Half of a toy robot's body, this side closes against a left half 22.4 mm in from its outer face and clamps a gearbox. Datum is the output axis, where a 7 mm sleeve turns. The left half's spigots arrive 17 mm ahead and 17 mm behind, both 6 mm below (3.0 mm thick), and 16.5 mm behind, 16 mm above (2.4 mm). The two rear ones pass through the gearbox plate, whose near face lies 25.8 mm in. The head's 6 mm plug swivels on the seam, 1.7 mm ahead; its disc rests 21.8 mm up and its tip ends at 18.4 mm. It brings 0.2 N and up to 5 mN·m. End walls hang 21 mm ahead and behind, by windows 5.2 mm high, 6 mm below and 27 mm above, 3 mm in from the outer face. They go on 2.4 mm too high, for which each window runs on 2.4 mm further down, and are pushed down until a bump 5 mm from the seam clicks under an edge 20.4 mm up. Pegs of 4 mm enter from outside at the lower spigots and 11 mm ahead, 28.6 mm up. The kit's other builds use the same pegs 11 mm behind at that height, 14.3 mm ahead and behind, 23.6 mm up, and 8.5 mm ahead and behind, 10.1 mm up. 200,000 a year.

A thin shell with many bosses, made 200,000 times, calls for injection moulding, and ABS lets the hooks and sockets spring.

The plate is 1.8 mm thick. Drafted posts reach in to the left half's spigots, and the two rear ones end at 25.8 mm to clamp the gearbox plate. The lower posts are hollow, and the outside pegs enter there.

A plug that swivels on the seam would work in a split socket and loosen it. This half therefore carries the whole socket, which reaches past the seam on a deck. Two ribs below tie it back to the plate. A slide from below forms the socket and the room between the ribs.

Four hooks, 5 mm wide with 0.7 mm barbs, hold the end walls. Each barb has a ramp on its upper end that draws the wall in. The wall then clicks under the deck's end, which keeps it down. Peg sockets are straight only at the floor, where they grip, and widen to the mouth. The output hole is 7.3 mm.

The model, in FreeCAD:

```python
"""Right plate. The output axis stands at x = 0, y = 44.5. The half is mirrored at the end, so the finished plate's inside lies toward -Z."""

import math
import FreeCAD as App
import Part
from FreeCAD import Vector

HOLE = 4.0  # every peg hole
PITCH = 17.0  # from the output axis to the lower posts, ahead and behind
LEAD = 0.3  # lead-in chamfer
GRIP = 2.8  # length of a push fit that has no draft
DRAFT = 1.0
DEEP_DRAFT = 0.6  # on ribs, posts and bores
WALL = 1.5
SOCKET_BOSS = 6.0
RAIL_T = 4.4
PEG_L = 4.2
BODY_X, BODY_Y, BODY_BOTTOM, PLATE_T = 21.0, 22.4, 33.0, 1.8
PLATE_TOP = [(BODY_X, 77.3), (14.0, 78.5), (11.7, 81.3), (8.2, 81.3), (6.7, 78.8)]  # from the front to the scallop
SCALLOP = [(6.7, 78.8), (1.7, 76.6), (-3.8, 80.0)]
PLATE_REAR_TOP, PLATE_TAB = 79.5, (7.0, 0.6)
PLATE_DEEP = 5.1  # socket bosses, from the outer face
OUTPUT = (0.0, 44.5)
FORK_Z = 38.5
MID_HOLES = [(8.5, 54.6), (-8.5, 54.6)]
TOP_HOLES = [(11.0, 73.1), (14.3, 68.1)]  # and their mirror images at the rear
DECK_Z, DECK_T, DECK_COVE = 65.6, 1.8, 2.5
NECK_SOCKET_R, NECK_SOCKET_BOTTOM = 4.4, 62.9  # outer radius and lower end of the socket for the head's plug
POST_D, SPIGOT_D = 6.0, 3.0
UPPER_POST, UPPER_POST_D = (-16.5, 60.5), 5.0
HOOK_ZS, HOOK_W, HOOK_Y, BARB = (38.5, 71.5), 5.0, (18.3, 20.5), 0.7
BARB_RAMP = (0.5, 1.2)  # on a barb's upper end: it draws the wall in
END_T = 2.7
END_RIM = 1.4
END_SOCKET_D = 6.0
CARRIER_Y = 3.4
PILLAR_PIN_D = 2.4
SLEEVE_D = 7.0
NECK_X = 1.7


def polygon(points):
    """A closed wire through the points."""
    return Part.makePolygon(points + points[:1])


def turned(profile):
    """A body of revolution about Z from its (radius, z) corners."""
    face = Part.Face(polygon([Vector(r, 0, z) for r, z in profile]))
    return face.revolve(Vector(0, 0, 0), Vector(0, 0, 1), 360)


def bore(d, z0, z1, lead0=0, lead1=0):
    """A hole from z0 up to z1, with a lead-in at either mouth."""
    r = d / 2
    low = [(r + lead0, z0), (r, z0 + lead0)] if lead0 else [(r, z0)]
    high = [(r, z1 - lead1), (r + lead1, z1)] if lead1 else [(r, z1)]
    return turned([(0, z0), *low, *high, (0, z1)])


def socket(d, mouth, floor):
    """A deep peg hole: a lead-in, a drafted funnel, and a straight grip at the floor."""
    r = d / 2
    return turned([(0, mouth), (r + LEAD, mouth), (r + 0.05, mouth + LEAD), (r, floor - GRIP), (r, floor), (0, floor)])


def post(d, z0, z1, draft=DEEP_DRAFT):
    """A drafted round boss, d across at its root z0."""
    h = z1 - z0
    return Part.makeCone(d / 2, d / 2 - h * math.tan(math.radians(draft)), h, Vector(0, 0, z0))


def drafted_block(x0, x1, y0, y1, h):
    """A block on the plate's inside, drafted on all four sides."""
    wires = []
    for z, i in ((PLATE_T, 0), (PLATE_T + h, h * math.tan(math.radians(DEEP_DRAFT)))):
        wires.append(polygon([Vector(x0 + i, y0 + i, z), Vector(x1 - i, y0 + i, z), Vector(x1 - i, y1 - i, z), Vector(x0 + i, y1 - i, z)]))
    return Part.makeLoft(wires, True, True)


def slot_wire(a, b, r, z):
    """The outline of a slot with its end centres at a and b."""
    a, b = Vector(a[0], a[1], z), Vector(b[0], b[1], z)
    along = b - a
    along = along * (r / along.Length)
    side = Vector(-along.y, along.x, 0)
    return Part.Wire([
        Part.LineSegment(a - side, b - side).toShape(),
        Part.Arc(b - side, b + along, b + side).toShape(),
        Part.LineSegment(b + side, a + side).toShape(),
        Part.Arc(a + side, a - along, a - side).toShape(),
    ])


def side_plate():
    """Half of the body. x forward, y the height above the floor, z inward from the outer face."""
    hook_in, hook_out = BODY_Y - HOOK_Y[0], BODY_Y - HOOK_Y[1]
    to_carrier = BODY_Y + CARRIER_Y
    pairs = [[(s * x, y) for x, y in TOP_HOLES] for s in (1, -1)]
    tab_x, tab_y = PLATE_TAB[0] / 2, BODY_BOTTOM - PLATE_TAB[1]
    corners = [SCALLOP[-1], (-BODY_X, PLATE_REAR_TOP), (-BODY_X, BODY_BOTTOM),
               (-tab_x, BODY_BOTTOM), (-tab_x, tab_y), (tab_x, tab_y), (tab_x, BODY_BOTTOM),
               (BODY_X, BODY_BOTTOM), *PLATE_TOP]
    scallop = Part.Arc(*[Vector(x, y, 0) for x, y in SCALLOP]).toShape()
    outline = Part.Face(Part.Wire(Part.makePolygon([Vector(x, y, 0) for x, y in corners]).Edges + [scallop]))

    # half of the deck; the right half reaches over the seam with the whole of the neck's socket
    up = Vector(0, 1, 0)
    deck = drafted_block(-BODY_X, BODY_X, DECK_Z - DECK_T / 2, DECK_Z + DECK_T / 2, BODY_Y + NECK_SOCKET_R + 1 - PLATE_T)
    reach = Part.makeBox(3 * BODY_X, 2 * DECK_T, BODY_Y, Vector(-1.5 * BODY_X, DECK_Z - DECK_T, 0))
    reach = reach.fuse(Part.makeCylinder(NECK_SOCKET_R, 2 * DECK_T, Vector(NECK_X, DECK_Z - DECK_T, BODY_Y), up))
    deck = deck.common(reach)
    # under the deck two ribs run from the plate to the socket
    grow = (BODY_Y - PLATE_T) * math.tan(math.radians(DEEP_DRAFT))
    half = NECK_SOCKET_R + grow
    deck = deck.fuse(drafted_block(NECK_X - half, NECK_X + half, NECK_SOCKET_BOTTOM - grow, DECK_Z, BODY_Y - PLATE_T)).removeSplitter()
    deck = deck.cut(Part.makeBox(END_SOCKET_D, DECK_Z, BODY_Y - PLATE_DEEP, Vector(NECK_X - END_SOCKET_D / 2, -DECK_T / 2, PLATE_DEEP)))
    deck = deck.fuse(Part.makeCylinder(NECK_SOCKET_R, DECK_Z - NECK_SOCKET_BOTTOM, Vector(NECK_X, NECK_SOCKET_BOTTOM, BODY_Y), up)).removeSplitter()
    deck = deck.cut(Part.makeCylinder(END_SOCKET_D / 2, DECK_Z + DECK_T - NECK_SOCKET_BOTTOM + 1, Vector(NECK_X, NECK_SOCKET_BOTTOM - 1, BODY_Y), up))

    plate = outline.extrude(Vector(0, 0, PLATE_T))
    top_edges = [e for e in plate.Edges if abs(e.CenterOfMass.z) < 1e-4 and e.CenterOfMass.y > DECK_Z]
    plate = plate.makeFillet(0.4, top_edges)

    # flange along the top edge
    flange = outline.translated(Vector(0, 0, PLATE_T)).extrude(Vector(0, 0, 3.0))
    flange = flange.cut(flange.translated(Vector(0, -2.0, 0)))
    added = [flange, deck]
    removed = []

    # the deck blends into the plate between the bosses
    cove_x = TOP_HOLES[1][0]
    cove = Part.makeBox(2 * cove_x, DECK_T / 2 + DECK_COVE, DECK_COVE, Vector(-cove_x, DECK_Z, PLATE_T))
    added.append(cove.cut(Part.makeCylinder(DECK_COVE + 0.05, 2 * cove_x + 2,
                                            Vector(-cove_x - 1, DECK_Z + DECK_T / 2 + DECK_COVE, PLATE_T + DECK_COVE + 0.1), Vector(1, 0, 0))))

    # socket bosses
    slot_r = (SOCKET_BOSS + 0.4) / 2
    inset = (PLATE_DEEP - PLATE_T) * math.tan(math.radians(DRAFT))
    for a, b in pairs:
        added.append(Part.makeLoft([slot_wire(a, b, slot_r, PLATE_T), slot_wire(a, b, slot_r - inset, PLATE_DEEP)], True, True))
    for x, y in MID_HOLES:
        added.append(post(SOCKET_BOSS, PLATE_T, PLATE_DEEP, DRAFT).translated(Vector(x, y, 0)))

    # the posts of the two halves meet; the rear ones clamp the gearbox plate between them
    for at, d, end, spigot in (((PITCH, FORK_Z), POST_D, BODY_Y, SPIGOT_D),
                               ((-PITCH, FORK_Z), POST_D, to_carrier, SPIGOT_D),
                               (UPPER_POST, UPPER_POST_D, to_carrier, PILLAR_PIN_D)):
        place = Vector(at[0], at[1], 0)
        added.append(post(d, PLATE_T, end).translated(place))
        removed.append(bore(spigot, end - GRIP - 0.2, end, 0, 0.2).translated(place))
        if d == POST_D:
            removed.append(post(3.2, PEG_L, end - WALL - GRIP).translated(place))

    for s in (1, -1):  # hooks for the end walls
        for z in HOOK_ZS:
            profile = [(-2.0, PLATE_T / 2), (0, PLATE_T / 2), (0, hook_out), (END_RIM + 0.1, hook_out),
                       (END_RIM + 0.1, hook_out - BARB), (END_T - 0.4, hook_out - BARB),
                       (END_T, hook_out - BARB + 0.4), (END_T, hook_in), (-2.0, hook_in)]
            hook = Part.Face(polygon([Vector(s * (BODY_X + x), z - HOOK_W / 2, w) for x, w in profile]))
            added.append(hook.extrude(Vector(0, HOOK_W, 0)))
            corner = Vector(s * (BODY_X + END_RIM + 0.1), z + HOOK_W / 2, hook_out - BARB)
            ramp = Part.Face(polygon([corner, corner + Vector(0, -BARB_RAMP[1], 0), corner + Vector(s * BARB_RAMP[0], 0, 0)]))
            removed.append(ramp.extrude(Vector(0, 0, BARB)))

    for x, y in [*MID_HOLES, *pairs[0], *pairs[1]]:  # the holes narrow at the back of their bosses
        removed.append(socket(HOLE, 0, PEG_L).translated(Vector(x, y, 0)))
        removed.append(bore(2.4, PEG_L, PLATE_DEEP).translated(Vector(x, y, 0)))
    for s in (1, -1):
        removed.append(socket(HOLE, 0, RAIL_T + 0.2).translated(Vector(s * PITCH, FORK_Z, 0)))
    removed.append(bore(SLEEVE_D + 0.3, 0, PLATE_T, 0.2, 0).translated(Vector(OUTPUT[0], OUTPUT[1], 0)))

    for shape in added:
        plate = plate.fuse(shape).removeSplitter()
    for shape in removed:
        plate = plate.cut(shape)
    return plate.removeSplitter()


result = side_plate().mirror(Vector(0, 0, 0), Vector(0, 0, 1))
Part.show(result)
```
